Behind each contact face of a vacuum interrupter sits a conductor that must use its own current, up to 18.4 kA, to make a magnetic field along the axis and so keep the arc spread out. Its back rests on a copper stem with a centring spigot 15.92 mm across and 5 mm long. At 21 mm from the back it carries a slotted disc, 56 mm across. A separate steel spool, 28 mm across, stands on the axis from 8 to 21 mm and takes the 2,200 N contact force; its spigot, also 15.92 mm across, reaches 2 mm further back. A shield with an 86 mm bore surrounds the part and needs 10 mm of clearance. Normal current is 800 A, and 24,000 pieces are needed each year.

The current has to travel round the axis on its way to the disc. I turn a cup from oxygen-free copper, 56 mm across with a 40 mm bore, and cut its wall with six slots slanted at 25°.

Each slot covers about 95° of the outside against a pitch of 60°, so neighbouring slots overlap and force the current sideways. The fingers left between them have about 437 mm² of section, or 1.8 A/mm² at 800 A.

The slots are flat and 1.5 mm wide, so a saw cuts them from outside. They stop 12 mm from the axis and leave the middle of the 8 mm floor whole, where the spool presses. A 16 mm hole through the floor takes both spigots. The back edge has a 3 mm radius to lower the field, and the gap to the shield is 15 mm.

CAD program (build123d, mm):

```python
"""Contact cup. Slanted slots turn the wall into a coil that gives the arc an axial field."""

from build123d import *

CONTACT_D, CUP_BORE, CUP_H, CUP_FLOOR, CUP_R = 56, 40, 21, 8, 3
SLOTS, SLOT_W, SLOT_SLOPE, SLOT_ROOT = 6, 1.5, 25, 12
SLOT_Z = (CUP_FLOOR + CUP_H) / 2
CUP_DEPTH = CUP_H - CUP_FLOOR
SPIGOT_D = 16
UP = (Align.CENTER, Align.CENTER, Align.MIN)


def rims(part, level):
    """The round edges at one level of a part, counted from its bottom, smallest first."""
    return part.edges().filter_by(GeomType.CIRCLE).group_by(Axis.Z)[level].sort_by(SortBy.RADIUS)


with BuildPart() as cup:
    Cylinder(CONTACT_D / 2, CUP_H, align=UP)
    fillet(rims(cup, 0), CUP_R)
    with Locations((0, 0, CUP_H)):
        CounterBoreHole(SPIGOT_D / 2, CUP_BORE / 2, CUP_DEPTH)
    with Locations((0, 0, SLOT_Z)), PolarLocations(SLOT_ROOT, SLOTS):
        Box(CONTACT_D, 2 * CONTACT_D, SLOT_W, rotation=(SLOT_SLOPE, 0, 0), align=(Align.MIN, Align.CENTER, Align.CENTER), mode=Mode.SUBTRACT)

result = cup.part
```
